Along the floor of a 0.5 mm stainless trough runs the piece that carries the leads and holds two end housings. Heights count from the trough's back, lengths from the middle. Each housing is 44 mm wide, rests at height 8 and has four pegs, 3.5 long and 2.2 high, at heights 2.9 to 5.1 and 231.1 and 257.1 mm out. They reach 22.9 mm from the centre line; the skirts behind them reach 21.2. The housing is lowered 4 mm inboard, then slid outward, and a cover fitted between the two housings bars the way back; 80 N may pull a housing off the wall. Floor openings: keyholes at ±165 (4.5 mm slot, 9 between end centres, 9 mm head hole at the negative end) and a 10 mm grommet hole at −187, where both floors total 1 mm. At −206 three 2.5 mm cores, side by side, need tying down clear of cut edges with a 2.5 x 1 mm strap, which may not stand out behind the trough. There the trough's floor has a window, 7 mm along and 14 across, through which the strap is threaded from behind. 20,000 a year.

The pegs' path calls for L-slots: a 4.1 mm opening at the top, then a leg outward with 0.3 mm of play above and below the peg. The piece is a plain channel, 44 mm wide, 532 long and 7.5 high, of 0.5 mm 430 stainless that spot welds to the trough.

If two pegs take all 80 N, the 2.6 mm tongue above each sees 40 x 1.75 / 0.563 = 124 MPa, against about 260 at yield. Only 1.6 mm of wall is left below the slot, so a spot weld goes at each end of every slot.

The cores lie on an embossed pad, 17 mm across and 1.2 high. The strap passes through two 4 x 1.6 mm slots, 12 mm apart, so the cores stay 1.7 mm from the cut edges. Under the pad the strap stays 0.7 mm inside the trough's back. A progressive die embosses, pierces and folds it.

The part in CadQuery (millimetres):

```python
"""Channel."""

import cadquery as cq

FACE_X = 438.2 / 2
T, R = 0.5, 0.5  # thickness and inside radius
LENGTH = 532
BODY_W, BODY_H = 44, 8
FLOOR_Z = 2 * T
KEY_X, KEY_HEAD, KEY_SLOT, KEY_L = 165, 9, 4.5, 9  # keyholes for 4 mm screws
ENTRY_X = -187
ENTRY_D = 10
SADDLE_X, SADDLE_D, SADDLE_H = -206, 17, 1.2  # the three cores are tied down on the unbroken middle of an embossed pad
TIE_Y, TIE_SLOT_L, TIE_SLOT_W = 6, 4, 1.6  # its two slots, whose cut edges lie well beside the cores
PEGS = (12, 38)
PEG_L = 3.5
PEG_H = 2.2
PEG_Z = 2.9
SLIDE = 4
PLAY = 0.3
drop_from, drop_to = -SLIDE - PEG_L / 2 - PLAY, -SLIDE + PEG_L / 2 + PLAY
PEG_SLOT = [(drop_from, BODY_H), (drop_from, PEG_Z - PLAY), (PEG_L / 2, PEG_Z - PLAY),
            (PEG_L / 2, PEG_Z + PEG_H + PLAY), (drop_to, PEG_Z + PEG_H + PLAY), (drop_to, BODY_H)]


def trough(width, z, radius):
    """A bar from z up to the rim, with its two long lower edges rounded."""
    return (
        cq.Workplane("XY", origin=(0, 0, z))
        .box(LENGTH, width, BODY_H - z, centered=(True, True, False))
        .edges("|X and <Z")
        .fillet(radius)
    )


def keyholes():
    slots = cq.Workplane("XY").pushPoints([(-KEY_X, 0), (KEY_X, 0)]).slot2D(KEY_L + KEY_SLOT, KEY_SLOT).extrude(FLOOR_Z)
    heads = (
        cq.Workplane("XY")
        .pushPoints([(-KEY_X - KEY_L / 2, 0), (KEY_X - KEY_L / 2, 0)])
        .circle(KEY_HEAD / 2)
        .extrude(FLOOR_Z)
    )
    return slots.union(heads)


channel = trough(BODY_W, T, R + T).cut(trough(BODY_W - 2 * T, FLOOR_Z, R))

peg_slot = cq.Workplane("XZ").polyline(PEG_SLOT).close().extrude(BODY_W, both=True)
for x in PEGS:
    slot = peg_slot.translate((FACE_X + x, 0, 0))
    channel = channel.cut(slot).cut(slot.mirror("YZ"))

channel = channel.cut(keyholes())

saddle = cq.Workplane(obj=cq.Solid.makeCone(SADDLE_D / 2 + SADDLE_H, SADDLE_D / 2, SADDLE_H))
channel = channel.union(saddle.translate((SADDLE_X, 0, FLOOR_Z))).cut(saddle.translate((SADDLE_X, 0, T)))

ties = (
    cq.Workplane("XY")
    .pushPoints([(SADDLE_X, -TIE_Y), (SADDLE_X, TIE_Y)])
    .slot2D(TIE_SLOT_L, TIE_SLOT_W)
    .extrude(BODY_H)
)
entry = cq.Workplane("XY").center(ENTRY_X, 0).circle(ENTRY_D / 2).extrude(BODY_H)

result = channel.cut(ties).cut(entry)
```
